Needed, 40 a year: the last gear in a chain cutter's drive, which passes 1,000 N m to the drum shaft at up to 160 rpm. It meshes with a 24-tooth gear of module 4, 25° pressure angle and 64 mm width, centred on the same middle plane, at a centre distance of 98 mm. The shaft through it has a module 2 involute spline of 31 teeth and 25° pressure angle, 66 mm over the tips, and spacers on the shaft stop the gear at ±35 mm from the middle plane. It runs in oil, in a round room of 111 mm diameter between walls at ±35 mm, and sees shocks when the cutter jams.

The centre distance asks for 2 × 98 / 4 − 24 = 25 teeth, 108 mm over the tips, which leaves 1.5 mm to the room's wall. Tooth force is 1,000 N m / 50 mm = 20 kN with shocks on top, so the gear is case-hardened 16MnCr5. It is turned, broached, hobbed and hardened. The flanks aren't ground and get a 0.2 mm backlash allowance.

The spline runs through the whole length, 69.6 mm, and leaves 0.2 mm end play to each spacer. Between the spline's root at 66.6 mm and the teeth's root at 90 mm stand 11.7 mm of steel, nearly three modules. Bosses of 76 mm diameter and 2.8 mm length on both sides keep the toothed faces clear of the walls. Their inside corners have a 0.8 mm radius for quenching.

The part in build123d (millimetres):

```python
"""Output gear. It stands on the end face of one boss, z = 0; the middle plane is at z = 34.8."""

import math
from build123d import *

NEAR, FAR = SIDES = (-1, 1)
LEAD = 0.8  # chamfer of the bore, and of the ends of bosses and teeth
QUENCH_R = 0.8
ROOM_Y = 35
MODULE, FACE, PRESSURE_ANGLE = 4, 64, 25
BACKLASH = 0.2
OUTPUT_TEETH = 25
GEAR_SPLINE = (2, 31)
SPLINE_ANGLE = 25
SPLINE_PLAY = 0.08
NOSE_R = 60.5


def length_of(steps):
    return sum(length for _, length in steps)


def tip_d(module, teeth):
    return module * (teeth + 2)


def spline_bore(module, teeth):
    return module * (teeth - 2)


COLLAR = ROOM_Y - FACE / 2
END_PLAY = 0.2
OUTPUT_GEAR = ([(76, COLLAR - END_PLAY), (tip_d(MODULE, OUTPUT_TEETH), FACE), (76, COLLAR - END_PLAY)], [(spline_bore(*GEAR_SPLINE), 2 * (ROOM_Y - END_PLAY))])


def contour(steps, bore=False):
    """Points (radius, z) along steps (diameter, length), with a lead-in on each open corner; grooves keep square edges."""
    way = -1 if bore else 1
    high = [-math.inf, *(way * d / 2 for d, _ in steps), -math.inf]
    groove = [False, *(high[k - 1] > high[k] < high[k + 1] for k in range(1, len(high) - 1)), False]
    points, z = [], 0
    for k, (d, length) in enumerate(steps, 1):
        for other, at, inward in ((k - 1, z, 1), (k + 1, z + length, -1)):
            if d and high[k] - high[other] > LEAD and not groove[other]:
                points += [(d / 2 - way * LEAD, at), (d / 2, at + inward * LEAD)][::inward]
            else:
                points.append((d / 2, at))
        z += length
    return points


def half_section(outside, inside=None):
    """What is revolved about Z to give a turned piece."""
    points = contour(outside) + contour(inside or [(0, length_of(outside))], bore=True)[::-1]
    return meridian(points)


def inside_corners(piece, steps, shoulders):
    """The inside edges of a turned piece at the start of these steps."""
    rings = [(min(steps[k - 1][0], steps[k][0]) / 2, length_of(steps[:k])) for k in shoulders]
    return [e for e in piece.edges().filter_by(GeomType.CIRCLE) if any(math.dist((e.radius, e.arc_center.Z), ring) < 0.01 for ring in rings)]


def meridian(points):
    return Face(Wire.make_polygon([(r, 0, z) for r, z in points]))


def flank(module, teeth, angle, thinner, radii):
    """Radius and half angle of an involute tooth at each of the radii."""
    pitch_r, pressure = module * teeth / 2, math.radians(angle)
    half = (math.pi * module / 2 - thinner) / 2 / pitch_r + math.tan(pressure) - pressure
    rolls = [math.acos(min(1, pitch_r * math.cos(pressure) / r)) for r in radii]
    return [(r, half - math.tan(a) + a) for r, a in zip(radii, rolls)]


def polar(radius, angle):
    return Vector(radius * math.cos(angle), radius * math.sin(angle))


def gear_outline(teeth):
    """Involute teeth with the root fillets that a hob leaves; the first stands on +X."""
    pitch_r, tip, nose, step = MODULE * teeth / 2, tip_d(MODULE, teeth) / 2, 0.2 * MODULE, 2 * math.pi / teeth
    root, deep = pitch_r - 1.25 * MODULE, 1.25 * MODULE - nose
    land = math.pi * MODULE / 4 + BACKLASH / 2 - deep * math.tan(math.radians(PRESSURE_ANGLE)) - nose / math.cos(math.radians(PRESSURE_ANGLE))
    foot = []
    for angle in map(math.radians, (0, 15, 30, 42, 52, 59, 90 - PRESSURE_ANGLE)):
        rolled = deep * math.tan(angle)
        at = Vector(pitch_r - deep, rolled) + polar(nose, math.pi - angle)
        foot.append((at.length, step / 2 - math.atan2(at.Y, at.X) + (rolled - land) / pitch_r))
    side = flank(MODULE, teeth, PRESSURE_ANGLE, BACKLASH, [foot[-1][0] + (tip - foot[-1][0]) * (k / 5) ** 1.5 for k in range(6)])
    foot[-1] = side[0]
    edges = []
    for k in range(teeth):
        for middle, (r, half) in ((k * step, side[-1]), ((k + 0.5) * step, (root, step / 2 - foot[0][1]))):
            edges.append(Edge.make_three_point_arc(*(polar(r, middle + a) for a in (-half, 0, half))))
        edges += [Edge.make_spline([polar(r, k * step + s * a) for r, a in curve]) for curve in (foot, side) for s in SIDES]
    return Face(Wire(edges))


def spline_points(module, teeth, hub=False):
    """Corners of an involute spline: the shaft's with its flank play, or the hub's with its tip room."""
    pitch_r = module * teeth / 2
    radii = [pitch_r + module * f for f in ((-1.1, 0, 1.15) if hub else (-1.25, 0, 1))]
    side = flank(module, teeth, SPLINE_ANGLE, 0 if hub else SPLINE_PLAY, radii)
    tooth = [(r, -a) for r, a in side] + side[::-1]
    return [polar(r, 2 * math.pi * k / teeth + a) for k in range(teeth) for r, a in tooth]


def spline_outline(spline, z, hub=False):
    return Pos(0, 0, z) * Face(Wire.make_polygon(spline_points(*spline, hub)))


def tooth_gaps(teeth, z):
    """All that lies outside the teeth."""
    return Pos(0, 0, z) * Face(Wire.make_circle(NOSE_R), [teeth.outer_wire()])


with BuildPart() as gear:
    revolve(half_section(*OUTPUT_GEAR), Axis.Z)
    fillet(inside_corners(gear, OUTPUT_GEAR[0], (1, 2)), QUENCH_R)
    extrude(tooth_gaps(gear_outline(OUTPUT_TEETH), 0), 2 * ROOM_Y, (0, 0, 1), mode=Mode.SUBTRACT)
    extrude(spline_outline(GEAR_SPLINE, 0, hub=True), 2 * ROOM_Y, (0, 0, 1), mode=Mode.SUBTRACT)

result = gear.part
```
